In a chilled store at 3 to 10 °C, damp and 1,575 mm high inside, air from a cooler on the floor must reach six shelves through a duct along the left wall; 200 a year. From the left wall, the store's front edge and its floor, the cooler's two 114 mm fans blow toward the wall from a face at x = 100, with centres at y = 491 and 613, z = 101, and the shelves lie at z = 228 and every 190 mm above, each with a side rim 35 mm high and bowls 75 mm high. Shelf posts leave y = 375 to 730 free, and the shelf runners begin at x = 91.

Between wall and runners there are 91 mm, so the duct stands 87 mm off the wall and 285 mm wide between the posts. The store's wall serves as its fourth side, which saves a sheet. One blank of 0.8 mm galvanised steel is laser cut and folded into face, two sides and top; zinc is enough in damp, cold air. The inside section is about 86 x 283 mm, or 244 cm², more than the 204 cm² of the two fan circles.

The inlet is 241 x 133 mm and takes in both circles with a few millimetres to spare. But the fans' face is at x = 100 and the duct's at 87, which leaves 13 mm between them. Round the inlet that gap is 748 x 13 mm, or 97 cm², against 291 cm² for all the slots, so if it stayed open, much of the cold air would turn back to the cooler without reaching a shelf. A frame of closed-cell foam, 10 mm wide and 15 mm thick, is therefore glued on round the inlet. It lies flush with the inlet's edge, because the cooler's case is 250 mm wide and reaches only 4.5 mm past the inlet at each side. The cooler is pushed against it, down to 13 mm, and then screwed down. Each shelf gets six slots of 14 x 60 mm, from 55 to 115 mm above it. They so start 20 mm over the rim, and the air passes across the lids. The duct ends at 1,350 mm, above the slots of the top shelf.

The part in FreeCAD (millimetres):

```python
"""Air duct. The store's left wall is at x = 45, its front edge at y = 60 and its floor at z = 350."""

import FreeCAD as App
import Part
from FreeCAD import Vector


def inset(span, by):
    return (span[0] + by, span[1] - by)


def middle(span):
    return (span[0] + span[1]) / 2


def length(span):
    return span[1] - span[0]


def series(start, pitch, count):
    return [start + pitch * k for k in range(count)]


def grid(us, vs):
    return [(u, v) for u in us for v in vs]


STORE_X = (45, 885)
STORE_Z = (350, 1925)
LINER = 0.8
DECK = 958  # the level of the third shelf
SHELF_PITCH = 190
SHELF_Z = series(DECK - 2 * SHELF_PITCH, SHELF_PITCH, 6)
DUCT_X, DUCT_Y, DUCT_TOP = (STORE_X[0], 132), (470, 755), 1700


def block(x, y, z):
    return Part.makeBox(length(x), length(y), length(z), Vector(x[0], y[0], z[0]))


def bend(start, way, run, zone):
    """The quarter of a tube that lies in the zone; its inside radius is the sheet's thickness."""
    tube = Part.makeCylinder(2 * LINER, run, start, way).cut(Part.makeCylinder(LINER, run, start, way))
    return tube.common(zone)


def windows(x, centres, w, h, r):
    """Cutters with rounded corners, along x at each of the centres (y, z)."""
    one = Part.makeBox(length(x), w, h, Vector(x[0], -w / 2, -h / 2))
    one = one.makeFillet(r, [e for e in one.Edges if e.BoundBox.XLength > length(x) / 2])
    return [one.translated(Vector(0, u, v)) for u, v in centres]


z, face = (STORE_Z[0], DUCT_TOP), DUCT_X[1] - LINER
x = (face - 1, DUCT_X[1])
outer = 2 * LINER

# the flats end where the bends begin
flat_x, bend_x = (DUCT_X[0], DUCT_X[1] - outer), (DUCT_X[1] - outer, DUCT_X[1])
side_z = (z[0], z[1] - 2)
top_y = inset(DUCT_Y, 2)
front_y = inset(DUCT_Y, outer)

flats = [
    block((face, DUCT_X[1]), front_y, (z[0], z[1] - outer)),
    block(flat_x, (DUCT_Y[0], DUCT_Y[0] + LINER), side_z),
    block(flat_x, (DUCT_Y[1] - LINER, DUCT_Y[1]), side_z),
    block(flat_x, top_y, (DUCT_TOP - LINER, DUCT_TOP)),
]
bends = [
    bend(Vector(bend_x[0], front_y[0], z[0]), Vector(0, 0, 1), length(side_z),
         block(bend_x, (DUCT_Y[0], front_y[0]), side_z)),
    bend(Vector(bend_x[0], front_y[1], z[0]), Vector(0, 0, 1), length(side_z),
         block(bend_x, (front_y[1], DUCT_Y[1]), side_z)),
    bend(Vector(bend_x[0], top_y[0], DUCT_TOP - outer), Vector(0, 1, 0), length(top_y),
         block(bend_x, top_y, (DUCT_TOP - outer, DUCT_TOP))),
]
duct = flats[0].multiFuse(flats[1:] + bends).removeSplitter()

# a foam frame, glued on flush with its edge, closes the 13 to the cooler
u, v = inset(DUCT_Y, 22), (STORE_Z[0] + 35, STORE_Z[0] + 168)
cutters = windows(inset(x, -0.1), [(middle(u), middle(v))], length(u), length(v), 8)
cutters += windows(inset(x, -0.1), grid(series(middle(DUCT_Y) - 100, 40, 6), [level + 85 for level in SHELF_Z]), 14, 60, 6)

result = duct.cut(Part.makeCompound(cutters))
Part.show(result)
```
